This is the inner of two parallel coils that feed a 5 A energy meter from a current transformer. Positions are from the centre of the core yoke, x along it and z up.

What it must do:
- Make 50 turns and carry 2.75 A continuously, at no more than about 4 A/mm².
- Fit a bobbin barrel 19.4 x 8.2 mm with 2 mm corners, between flanges 24.8 mm apart.
- Stay within 2.25 mm of height, since a second coil is wound over it.
- Bring start and finish out through 2 mm flange slots at y -6, on the underside. The outer coil's two wires join each of them there.
- End in two splices lying along y, at x ±4.5 and z -10.9, with their middles at y 2.5.
- Survive casting in epoxy. 100,000 a year.

One wire thick enough for 2.75 A would be stiff round 2 mm corners and fill the height badly. Two enamelled copper wires of 0.67 mm, wound side by side, give 0.705 mm² and 2.75 / 0.705 = 3.9 A/mm².

Over the enamel each wire measures about 0.72 mm. Seventeen turns then take 17 x 2 x 0.72 = 24.5 mm of the 24.8 mm available. Three layers of 17, 16 and 17 turns make the 50 and stand about 2.2 mm high. The coil is wound directly on the closed bobbin.

The tails are bundles of four wires, this coil's two and the outer coil's two, shown as one round of 1.35 mm. Each runs out into its slot, turns down in it at x ±13.2, comes back under the coil and turns along y into its splice. The bends have a 2 mm radius. This route brings both ends into line with their splices.

CAD program (FreeCAD, mm):

```python
"""Winding. The inner coil, and the tails that it shares with the outer."""

import FreeCAD as App
import Part
from FreeCAD import Vector
import math

CORE_D = 16
BUILD = 4.8
CORE_Z = 14
CORE_PLAY = 0.3  # a side, between the wrapped core and the bobbin
YOKE_Z = CORE_Z + BUILD / 2
COIL_BUILD = 4.5
FILM = 0.2
TAIL_D = 1.35  # the four wires of a tail are twisted together; drawn as one
BOBBIN_L, BARREL_T, BARREL_R = 27, 1.2, 2
BORE_D, BORE_H = CORE_D + 2 * (FILM + CORE_PLAY), BUILD + 2 * (FILM + CORE_PLAY)
BARREL_D, BARREL_H = BORE_D + 2 * BARREL_T, BORE_H + 2 * BARREL_T
FLANGE_T = 1.1
COIL_L = BOBBIN_L - 2 * FLANGE_T
TAIL_X = 13.2
TAIL_Y = -6
TAIL_BEND = 2
LEAD_X = 4.5
LEAD_Z = 5.5
SPLICE_Y = 2.5


def coil_section(build):
    x, y, z = -COIL_L / 2, BARREL_D / 2 - BARREL_R, BARREL_H / 2 - BARREL_R
    core = Part.makePolygon([Vector(x, -y, -z), Vector(x, y, -z), Vector(x, y, z), Vector(x, -y, z), Vector(x, -y, -z)])
    return Part.Face(core).makeOffset2D(BARREL_R + build)


def tail_path(points):
    """A wire through the points, its square corners rounded to TAIL_BEND."""
    edges = []
    start = points[0]
    for before, corner, after in zip(points, points[1:], points[2:]):
        back = (before - corner).normalize() * TAIL_BEND
        ahead = (after - corner).normalize() * TAIL_BEND
        middle = corner + (back + ahead) * (1 - math.sqrt(0.5))
        edges.append(Part.LineSegment(start, corner + back).toShape())
        edges.append(Part.Arc(corner + back, middle, corner + ahead).toShape())
        start = corner + ahead
    edges.append(Part.LineSegment(start, points[-1]).toShape())
    return Part.Wire(edges)


along = Vector(COIL_L, 0, 0)
winding = coil_section(COIL_BUILD / 2).extrude(along).cut(coil_section(0).extrude(along))

# Start and finish go down the flanges' slots and under the coil, into line with the splices
high, low = -BARREL_H / 2 - TAIL_D, LEAD_Z - YOKE_Z
for side in (-1, 1):
    points = [
        Vector(side * LEAD_X, TAIL_Y, high),
        Vector(side * TAIL_X, TAIL_Y, high),
        Vector(side * TAIL_X, TAIL_Y, low),
        Vector(side * LEAD_X, TAIL_Y, low),
        Vector(side * LEAD_X, SPLICE_Y, low),
    ]
    profile = Part.Wire(Part.makeCircle(TAIL_D / 2, points[0], Vector(side, 0, 0)))
    tail = tail_path(points).makePipeShell([profile], True, False)
    winding = winding.fuse(tail)

result = winding.removeSplitter()
Part.show(result)
```
